- A weather door in front of a generator set's control cabinet. The display must be readable while it is shut.
- Datum: hinge-side edge of the opening, mid height, wall's outside face. Opening 580 × 1,350 mm.
- The controller's face, 250 × 190 mm, is centred at 290 mm, 335 mm above the middle. A clear pane of 310 × 250 mm is stuck on from inside.
- A breaker handle comes to 61 mm behind the datum face.
- Hinges: on the right, seen from outside; axis on the edge, 8 mm outside the wall, 175° of swing; M6 studs at 45 mm, 495 and 545 mm above and below the middle.
- Latch: axis at 483 mm, mid height; dish 94 mm across; M6 studs at 443 mm (48 mm up and down) and 535 mm (32 mm).
- Seal: 14 mm wide, 8 mm high, starting 8 mm inside the opening's edge on a face 48 mm deep; squeeze 2 mm. Separate angles meet it at top and bottom.
- 150 a year.

The display sets the window: 280 × 220 mm, centred on the controller and 15 mm larger than its face on every side. The pane laps the sheet by another 15 mm all round, which is the width for its tape. The window's corners are rounded to 20 mm.

The door is a folded tray, 574 × 1,344 mm, of 2 mm sheet. Its sides are 42 mm deep. That squeezes the 8 mm seal to 6 mm and ends 19 mm short of the breaker handle's depth. Side lips of 22 mm cover the seal. The flanges at top and bottom are plain and 40 mm deep, and take the welded angles.

The gap to the opening is 3 mm. On so narrow a door the rear free edge swings out by almost 2 mm as it opens, so a 2 mm gap would leave next to nothing.

A 95 mm hole takes the latch's dish, and 6.6 mm holes take the studs. The sheet is laser cut, folded, and powder coated once the angles are in.

The model, in CadQuery:

```python
"""Control door."""

import cadquery as cq

CLEAR = {4: 4.5, 5: 5.5, 6: 6.6, 8: 9, 10: 11, 12: 13.5, 16: 18}  # clearance hole for each thread
SHEET = 2
RELIEF = 5
DOOR_GAP = 3
DOOR_DEPTH = 42
DOOR_RETURN = 22
HINGE_STUD_X = (-19, 45)
HINGE_STUD_Z = 25
LATCH_IN = 97
DISH_D = 94
LATCH_STUDS = ((-40, -48), (-40, 48), (52, -32), (52, 32))
CONTROL_W = 580
CONTROL_H = 1350
CONTROL_HINGE_Z = 520
WINDOW = (280, 220)
WINDOW_Z = 335


def block(width, depth, height, y=0):
    """A box centred on the door's width and height, with its front at y."""
    return cq.Workplane("XY", origin=(CONTROL_W / 2, y, 0)).box(
        width, depth, height, centered=(True, False, True)
    )


def holes(d, centres):
    return cq.Workplane("XZ").pushPoints(centres).circle(d / 2).extrude(-SHEET)


width = CONTROL_W - 2 * DOOR_GAP
height = CONTROL_H - 2 * DOOR_GAP
latch = CONTROL_W - LATCH_IN

# front with the side flanges and their returns
side_height = height - 2 * RELIEF
sides = (
    block(width, DOOR_DEPTH, side_height)
    .edges("|Z")
    .fillet(2 * SHEET)
    .cut(
        block(width - 2 * SHEET, DOOR_DEPTH - 2 * SHEET, side_height, SHEET)
        .edges("|Z")
        .fillet(SHEET)
    )
    .cut(block(width - 2 * DOOR_RETURN, SHEET, side_height, DOOR_DEPTH - SHEET))
)

# front with the top and bottom flanges
end_width = width - 2 * RELIEF
end_depth = DOOR_DEPTH - SHEET
ends = (
    block(end_width, end_depth, height)
    .edges("|X and <Y")
    .fillet(2 * SHEET)
    .cut(
        block(end_width, end_depth - SHEET, height - 2 * SHEET, SHEET)
        .edges("|X and <Y")
        .fillet(SHEET)
    )
)

hinge_studs = [
    (HINGE_STUD_X[1], hinge + stud)
    for hinge in (-CONTROL_HINGE_Z, CONTROL_HINGE_Z)
    for stud in (-HINGE_STUD_Z, HINGE_STUD_Z)
]
latch_studs = [(latch + u, v) for u, v in LATCH_STUDS]

WINDOW_AT = (CONTROL_W / 2, -WINDOW_Z)  # this door hangs with its z downward

window = (
    cq.Workplane("XZ")
    .center(*WINDOW_AT)
    .rect(*WINDOW)
    .extrude(-SHEET)
    .edges("|Y")
    .fillet(20)
)

result = (
    sides.union(ends)
    .cut(holes(CLEAR[6], hinge_studs + latch_studs))
    .cut(holes(DISH_D + 1, [(latch, 0)]))
    .cut(window)
)
```
